The base is the underside of a hand-held roughness tester. It stands on flats or 80 mm shafts, takes a 20 N push, and keeps oil mist around the pickup away from the electronics. Datum: case centre, work at z 0, x rearward, mm.

- Shell: rim opening 136 x 53 at z 3. A notch in the front wall lets the pickup out: 12.5 wide at the rim, 11 at its top, z 13.5. Bosses face down at z 40.1, at (−61, −20), (−61, 16), (61, −2), (61, 16), for 2.9 x 9.5 screws from below.
- Board: 1.6 thick, clamped under those bosses; 2 mm locating holes at (±36, −22.5).
- Drive frame: underside z 13, x −55 to 27.5; 2.9 screws at (−51.5, ±12), (24, 16.5).
- Pickup: 10 mm barrel, axis z 5.6, x −63 to −12, moving 17 forward and 1 back. It pivots at x −2. Its skid, at x −83, must lift 1.5 but, when parked, drop no more than 2.
- Pickup's holder: reaches x 12; three-wire lead.
- Cell: 25 x 37, flat at (42, 0).

3,000 a year.

Feet, channel, towers and bosses in one stiff piece suggest a casting, and 3,000 a year pays for a die. Zinc fills 1.6 mm walls and holds tapping screws.

The plate is 135.5 x 52.5 mm, 0.25 mm inside the rim all round. A drafted channel, 12.5 mm wide, clears the barrel. Its roof at z 12 limits the lift, and behind x −51.5 it stops so that the drive frame forms the lid. A wall round the channel and lead rises to z 12.8, with a notch for the wires.

Two lips under the barrel catch it after about 1.6 mm of drop at the skid when parked. Gaps in the channel's walls let the upper die form them.

The screw towers are hollow from below and end in 2 mm of metal at z 38.5, so a 9.5 mm screw passes the board and still bites 5.9 mm into the shell. The front foot is split by the channel. The rear foot has a V of the same width, so a shaft sits level.

The model, in build123d:

```python
"""Base."""

from build123d import *

LENGTH = 140
WIDTH = 57
WALL = 2
CORNER_R = 4
NOTCH_W = 12.5
CASE_SCREWS = [(-61, -20), (-61, 16), (61, -2), (61, 16)]  # under the shell's bosses
BOSS_D = 6
ZINC_PILOT_D = 2.7
BASE_Z, FLOOR_Z, BASE_WALL, BASE_GAP = 2.6, 4.2, 1.6, 0.25
FEET, FOOT_T, FOOT_FLARE = [(-68, 27), (54, 42)], 4, 4  # place and width of each sole
VEE_H = 2.2  # the rear foot straddles round work as the front one does
CHANNEL_Z, CHANNEL_END, CHANNEL_DRAFT, ROOF_END, SIDE_WALL_END, SIDE_WALL_Z = 12, 13, 3, -55.5, -6, 9.5
BAY_X0, BAY_X1, BAY_Y, BAY_FAR, BAY_TOP = -51.5, 26.5, 12, 19, 12.8  # a wall round the channel and the lead's loop, lidded by the drive frame
EXIT_X, EXIT_Y, EXIT_W, EXIT_H = -12, 16.3, 2.8, 1.8  # notch for the pickup lead
LIP_X, LIP_L, LIP_Z, LIP_TIP, LIP_SPAN = -41.5, 7, 1.2, 3.9, 16.6  # catch the barrel when the tester is lifted
TOWER_D, WELL_D, TOWER_TOP_T = 8.6, 6, 2
POSTS = [(-36, -22.5), (36, -22.5)]
POST_D = 3.2
PEG_D = 1.7
BOARD_T = 1.6
BOARD_TOP = 40.1
BOARD_Z, BOARD_HOLE_D = BOARD_TOP - BOARD_T, 3.2
FRAME_Z = 13
FRAME_SCREWS = [(BAY_X0, -BAY_Y), (BAY_X0, BAY_Y), (24, 16.5)]
DOWN = (Align.CENTER, Align.CENTER, Align.MAX)
CUT = Mode.SUBTRACT


def channel(grow=0):
    """The pickup's channel, open to the front and the underside"""
    with BuildPart() as room:
        with BuildSketch():
            with Locations((CHANNEL_END, 0)):
                RectangleRounded(LENGTH / 2 + CHANNEL_END + 5, NOTCH_W + 2 * grow, 2, align=(Align.MAX, Align.CENTER))
        extrude(amount=CHANNEL_Z + grow, taper=CHANNEL_DRAFT)
        fillet(room.edges().group_by(Axis.Z)[-1], 0.5 + grow / 2)
    return room.part


def lip_room():
    """A gap in the channel's walls, through which the upper die forms the lips."""
    with BuildPart() as room:
        with BuildSketch(Plane.XY.offset(LIP_Z)):
            with Locations((LIP_X, 0)):
                RectangleRounded(LIP_L, LIP_SPAN, 0.5)
        extrude(amount=CHANNEL_Z, taper=-CHANNEL_DRAFT)
    return room.part


def lips():
    tip_z = LIP_Z + 0.4
    with BuildPart() as pair:
        with BuildSketch(Plane.YZ.offset(LIP_X)):
            Polygon((LIP_TIP, LIP_Z), (LIP_SPAN, LIP_Z), (LIP_SPAN, FLOOR_Z), (LIP_TIP + FLOOR_Z - tip_z, FLOOR_Z), (LIP_TIP, tip_z), align=None)
            mirror(about=Plane.YZ)
        extrude(amount=LIP_L, both=True)
        add(lip_room(), mode=Mode.INTERSECT)
    return pair.part


def wells():
    with BuildPart() as room:
        with BuildSketch(Plane.XY.offset(BOARD_Z - TOWER_TOP_T)):
            with Locations(*CASE_SCREWS):
                Circle(WELL_D / 2)
        extrude(amount=TOWER_TOP_T - BOARD_Z, taper=-1)
    return room.part


def bay_wall():
    """Shuts the channel off from the inside of the case"""
    with BuildSketch() as middle:
        Polygon((BAY_X0, -BAY_Y), (BAY_X1, -BAY_Y), (BAY_X1, BAY_FAR), (EXIT_X, BAY_FAR), (EXIT_X, BAY_Y), (BAY_X0, BAY_Y), align=None)
        fillet(middle.vertices(), 1.5)
    with BuildPart() as wall:
        for side, mode in ((1, Mode.ADD), (-1, CUT)):
            with BuildSketch(Plane.XY.offset(BAY_TOP)):
                add(middle.sketch)
                offset(amount=side * BASE_WALL / 2)
            extrude(amount=FLOOR_Z - BAY_TOP, taper=-side, mode=mode)
        with BuildSketch(Plane.XY.offset(FLOOR_Z)):
            add(middle.sketch)
            offset(amount=2)
        extrude(amount=-1)
        fillet([e for e in wall.edges().filter_by_position(Axis.Z, FLOOR_Z - 0.01, FLOOR_Z + 0.01) if e.is_interior], 0.5)
        with BuildSketch(Plane.YZ.offset(EXIT_X)):
            with Locations((EXIT_Y, BAY_TOP)):
                Trapezoid(EXIT_W, EXIT_H, 85, rotation=180, align=(Align.CENTER, Align.MIN))
        extrude(amount=BASE_WALL, both=True, mode=CUT)
    return wall.part


inset = WALL + BASE_GAP
with BuildPart() as base:
    with BuildSketch(Plane.XY.offset(BASE_Z)):
        RectangleRounded(LENGTH - 2 * inset, WIDTH - 2 * inset, CORNER_R - 1.5)
    extrude(amount=FLOOR_Z - BASE_Z, taper=3)
    for x, sole in FEET:  # the channel splits the front foot in two
        with BuildSketch(Plane.XY.offset(BASE_Z)):
            with Locations((x, 0)):
                Rectangle(FOOT_T + 0.8, sole + 2 * FOOT_FLARE)
        with BuildSketch():
            with Locations((x, 0)):
                Rectangle(FOOT_T, sole)
        loft()
    fillet(base.edges(Select.LAST).group_by(Axis.Z)[-1].filter_by(Axis.Y), 0.5)
    with BuildSketch(Plane.YZ.offset(FEET[1][0])):
        Polygon((-NOTCH_W / 2, 0), (NOTCH_W / 2, 0), (0, VEE_H), align=None)
    extrude(amount=FOOT_T, both=True, mode=CUT)
    with BuildSketch(Plane.XY.offset(FLOOR_Z)):  # channel walls
        with Locations((1 + inset - LENGTH / 2, 0)):
            RectangleRounded(SIDE_WALL_END + LENGTH / 2 - inset - 1, NOTCH_W + 2 * BASE_WALL - 0.4, 0.8, align=(Align.MIN, Align.CENTER))
    extrude(amount=CHANNEL_Z + BASE_WALL - FLOOR_Z, taper=CHANNEL_DRAFT)
    fillet(base.edges(Select.LAST).group_by(Axis.Z)[0], 0.5)
    with BuildSketch(Plane.XY.offset(FLOOR_Z)):  # their mouth stands close behind the shell's notch
        with Locations((0.1 + inset - LENGTH / 2, 0)):
            Rectangle(2 * BASE_WALL, NOTCH_W + 2, align=(Align.MIN, Align.CENTER))
    extrude(amount=CHANNEL_Z + BASE_WALL - FLOOR_Z, taper=2)
    for x, z in ((ROOF_END, BAY_TOP), (BAY_X0, SIDE_WALL_Z)):  # walls and roof step down under the drive frame
        with BuildSketch(Plane.XY.offset(z)):
            with Locations((x, 0)):
                Rectangle(LENGTH / 2, WIDTH / 2, align=(Align.MIN, Align.CENTER))
        extrude(amount=5, taper=-CHANNEL_DRAFT, mode=CUT)
    for places, d, top in ((CASE_SCREWS, TOWER_D, BOARD_Z), (POSTS, POST_D, BOARD_Z), (FRAME_SCREWS, BOSS_D, FRAME_Z)):
        with BuildSketch(Plane.XY.offset(top)):
            with Locations(*places):
                Circle(d / 2)
        extrude(amount=FLOOR_Z - top, taper=-1)
        roots = [e for e in base.edges(Select.LAST).filter_by(GeomType.CIRCLE) if abs(e.center().Z - FLOOR_Z) < 0.01]
        fillet(roots, 0.5)
    with BuildSketch(Plane.XY.offset(BOARD_Z)):
        with Locations(*POSTS):
            Circle(PEG_D / 2)
    extrude(amount=BOARD_T, taper=3)
    add(bay_wall())
    add([channel(), wells(), lip_room()], mode=CUT)
    add(lips())
    with Locations(*[(x, y, BOARD_Z) for x, y in CASE_SCREWS]):
        Cylinder(BOARD_HOLE_D / 2, TOWER_TOP_T, align=DOWN, mode=CUT)
    with BuildSketch(Plane.XY.offset(FRAME_Z)):
        with Locations(*FRAME_SCREWS):
            Circle(ZINC_PILOT_D / 2)
    extrude(amount=-7.2, taper=0.75, mode=CUT)

result = base.part
```
